This part is a seesaw in a toy robot's torso. It makes the two legs swing in opposite phase and turns the head. Datum: the pivot axis, which runs fore and aft, and the shoulder of its post.

- Post: 4.8 mm diameter; a screw head closes it 2.7 mm ahead of the shoulder.
- Leg knobs: 3.6 mm balls, 16.9 mm to each side, level with the pivot, 1.35 mm ahead of the shoulder. They rise and fall 3.9 mm in opposite directions.
- Head knob: a 3.6 mm ball, 11.2 mm above the pivot and 15.55 mm ahead of the shoulder. It must be carried 2.6 mm to each side.
- Circuit board pins begin 19 mm ahead of the shoulder.

Swing is ±13° at up to 1.5 Hz. Abuse puts 24 N on each leg knob. The head needs about 0.5 N. Greased, indoors; 200,000 a year.

Three balls must slide in this part while it tilts, so it is moulded in acetal, which runs well with a little grease.

A flat T-shaped plate, 2.4 mm thick, leaves 0.3 mm of end play on the post; its bore is 5 mm. Each arm ends in an open slot 3.8 mm high, because a leg knob moves along the arm as it rises. The slot's lips are 3.1 mm high. With 24 N acting about 3.1 mm from the slot's end, the stress is 74 / (2.4 x 3.1² / 6) = 19 MPa, well below acetal's yield of about 60 MPa.

The head knob lies far ahead of the plate, so two blades reach forward to it. They end 17.95 mm ahead of the shoulder, 1 mm short of the pins. Their tips flare to lead the knob in. They thicken toward the plate, which gives them both stiffness and draft.

The model, in CadQuery:

```python
"""Rocker. About its pivot: a seesaw that keeps the legs in opposite phase and turns the head.

The pivot axis is x = 0, z = 0. y points to the robot's back, and the post's shoulder lies at y = 5.55.
HIP_Z, the pivot's height, and the z of NECK_KNOB are measured from the floor.
"""

import math
import cadquery as cq

DRAFT = 0.7
PLAY = 0.2
HIP_Z = 68
KNOB = 3.6
ROCKER_Y, ROCKER_POST = (3, 5.4), 4.8
NECK_KNOB = (-10, 79.2)  # y, z; the rocker's fork ends clear of the pins behind the main board


def rocker_fork():
    """The two blades between which the neck's knob rides; their tips lead it in."""
    gap, z, tip = (KNOB + PLAY) / 2, NECK_KNOB[1] - HIP_Z, NECK_KNOB[0] - 2.4
    root = ROCKER_Y[0] + 0.2
    length = root - tip
    grow = 2 * length * math.tan(math.radians(DRAFT))
    mouth = (
        cq.Workplane("XY", origin=(0, 0, z - 5))
        .polyline([(gap - 0.1, tip + 1.4), (gap + 0.8, tip), (-gap - 0.8, tip), (-gap + 0.1, tip + 1.4)])
        .close()
        .extrude(10)
    )
    # each blade narrows from its root to its tip
    blades = [
        cq.Workplane("XZ", origin=(0, root, 0))
        .center(side * (gap + 0.76), z + 0.2)
        .rect(1.48 + grow, 4.4 + grow)
        .extrude(length, taper=DRAFT)
        for side in (1, -1)
    ]
    return blades[0].union(blades[1]).cut(mouth)


gap, top, end = (KNOB + PLAY) / 2, NECK_KNOB[1] - HIP_Z + 3, 19.3
back, thickness = (0, ROCKER_Y[1], 0), ROCKER_Y[1] - ROCKER_Y[0]

beam = cq.Workplane("XZ", origin=back).rect(2 * end, 10).extrude(thickness).edges("|Y").fillet(1)
neck = (
    cq.Workplane("XZ", origin=back)
    .center(0, top / 2)
    .rect(8, top)
    .extrude(thickness)
    .edges("|Y and >Z")
    .fillet(0.5)
)
slots = (
    cq.Workplane("XZ", origin=back)
    .pushPoints([(side * (14.2 + end + 2) / 2, 0) for side in (1, -1)])
    .rect(end + 2 - 14.2, 2 * gap)
    .extrude(thickness)
    .edges("|Y")
    .fillet(1)
)
pivot = cq.Workplane("XZ", origin=back).circle((ROCKER_POST + PLAY) / 2).extrude(thickness)

rocker = (
    beam.union(neck)
    .edges("|Y")
    .edges(cq.selectors.BoxSelector((-4.1, 2, 4.9), (4.1, 6, 5.1)))
    .fillet(3)
    .cut(slots)
    .cut(pivot)
    .union(rocker_fork())
)

result = rocker
```
